A crawler's camera tilts by a row of gears lying in a shallow recess along one arm of its fork, and this part fills the gap between the motor's pinion and the camera's wheel, twice in the row. The arm's face is zero. Fixed steel pins of 4 mm stand 5 mm out of it and 22 mm apart, one of them 27.5 mm from the wheel's axis and the other 15.5 mm from the pinion's. The wheel has 66 teeth, from 0.4 to 4.9 mm, and the pinion 18, from 0.5 to 5; both are module 0.5. A cover closes the recess at 5.3 mm, but at 8.3 mm in a pocket 26 mm wide, which runs from the wheel to 5.5 mm past the nearer pin's axis. A clutch limits the tooth load to 85 N, and the part turns at about 11 rpm, in grease and dry gas. That makes 300 pieces a year.

All three centre distances call for 44 teeth, 23 mm over the tips, so one part serves in both places. Brass C360 turns and hobs easily, and at 11 rpm it can run straight on the steel pin. No bush is needed. With 85 N at each of two meshes the pin carries up to 170 N. Its chamfer and 0.2 mm of float leave about 4.5 mm of it at work, and 170 / (4 × 4.5) is 9 MPa in the bore.

The bore is 4.03 mm. A 16 mm hub, 5.1 long, stands 0.5 mm proud of the teeth on both sides and fits the 5.3 mm recess with 0.2 mm to spare. In both places only the hub can rub on arm or cover, never the teeth. Beside the wheel this needs the hub's width: one of 8 mm would lie wholly under the cover's 8.3 mm pocket, so the idler could rise 0.7 mm, until its teeth rub on the pocket's edge. That would also leave only 4 mm of its pin at work, with 11 MPa in the bore. At 16 mm the hub reaches 2.5 mm past that edge, bears on the cover at 5.3 mm, and stays 2.5 mm clear of the neighbours' teeth.

The teeth are 4.1 mm wide. With the 16 mm hub they stay within the faces of wheel and pinion, so their whole width works there. Their roots see about 85 / (4.1 × 0.5 × 0.39) = 106 MPa at the clutch's limit. Where the two idlers mesh with each other, their float can leave 3.9 mm and 112 MPa; with an 8 mm hub it would be 3.4 mm and 128 MPa.

The model, in CadQuery:

```python
"""Tilt idler."""

import math
import cadquery as cq

FINE_MODULE = 0.5
FINE_BACKLASH = 0.04
TILT_IDLER_TEETH = 44


def polar(radius, angle):
    return radius * math.cos(angle), radius * math.sin(angle)


def half_tooth(module, teeth, backlash, radius):
    """Half the angle that a 20 degree involute tooth spans at that radius."""
    pressure = math.radians(20)
    roll = math.acos(min(1, module * teeth / 2 * math.cos(pressure) / radius))
    return (math.pi / 2 - backlash / module) / teeth + math.tan(pressure) - pressure - math.tan(roll) + roll


def gear(module, teeth, backlash, start, end):
    """A spur gear with a tooth on +x."""
    root, tip = module * (teeth / 2 - 1.25), module * (teeth / 2 + 1)
    middle = (root + tip) / 2
    at_root, at_middle, at_tip = [half_tooth(module, teeth, backlash, r) for r in (root, middle, tip)]
    step = 2 * math.pi / teeth
    profile = cq.Workplane("XY", origin=(0, 0, start)).moveTo(*polar(root, -at_root))
    for k in range(teeth):
        a = k * step
        profile = (
            profile.threePointArc(polar(middle, a - at_middle), polar(tip, a - at_tip))
            .threePointArc(polar(tip, a), polar(tip, a + at_tip))
            .threePointArc(polar(middle, a + at_middle), polar(root, a + at_root))
            .threePointArc(polar(root, a + step / 2), polar(root, a + step - at_root))
        )
    return profile.close().extrude(end - start)


# The hub reaches past the edge of the cover's pocket, and so bears on the cover
result = (
    cq.Workplane("XY")
    .circle(8)
    .extrude(5.1)
    .union(gear(FINE_MODULE, TILT_IDLER_TEETH, FINE_BACKLASH, 0.5, 4.6))
    .faces(">Z")
    .workplane(origin=(0, 0, 5.1))
    .hole(4.03)
)
```
